Fixed pin for the rear wheel of a small toy robot, fitted from outside. We need 300,000 a year.

Measured outward from the robot's middle:
- An inner plastic cheek runs from 34.0 to 35.2 mm and an outer one from 44.1 to 45.6 mm. Both have a 1.97 mm hole in line.
- The wheel between them has a plastic bore of 2.15 mm and turns at up to 560 rpm.
- Armour outside leaves 1.8 mm free beyond the outer cheek.
- The load is at most 2 N: the whole robot on one wheel, plus the pull of a rubber drive ring.

The pin must not turn or walk out, and must not damage the wheel's bore as it goes in.

The bores settle the 2 mm wire, and strength doesn't come into it: 2 N in the middle of an 8.9 mm span bends the pin with about 4.5 N mm, or 6 MPa.

What is left to decide is how it holds. A knurl of 1.3 mm sits close under the head, where it bites only into the outer cheek. The tip and middle stay smooth, so nothing rough passes through the wheel or the inner hole. A chamfer on the tip finds the holes.

The head, 3.2 mm across and 0.6 mm high, stops the pin at the right depth and stays well inside the 1.8 mm under the armour. With 12 mm overall, the tip ends about 1 mm deep in the inner cheek without standing out of it.

Cold heading forms the head from wire without waste, and at 300,000 a year turning would only add cost.

CAD program (OpenSCAD, mm):

```openscad
// Rear axle. z = 0 is its tip, 34.15 mm from the robot's middle; z points outward, to the head.

$fn = 96;

axle_d = 2;
axle_l = 12;
pin_head = [3.2, 0.6];  // diameter, thickness

// The (r, z) points of a pin with a chamfered tip and a head; its knurls aren't drawn.
function shaft_profile(d, length, head) =
    let (r = d / 2, c = d / 10)
    [
        [0, 0], [r - c, 0], [r, c],
        [r, length - head[1]], [head[0] / 2, length - head[1]], [head[0] / 2, length],
        [0, length]
    ];

rotate_extrude()
    polygon(shaft_profile(axle_d, axle_l, pin_head));
```
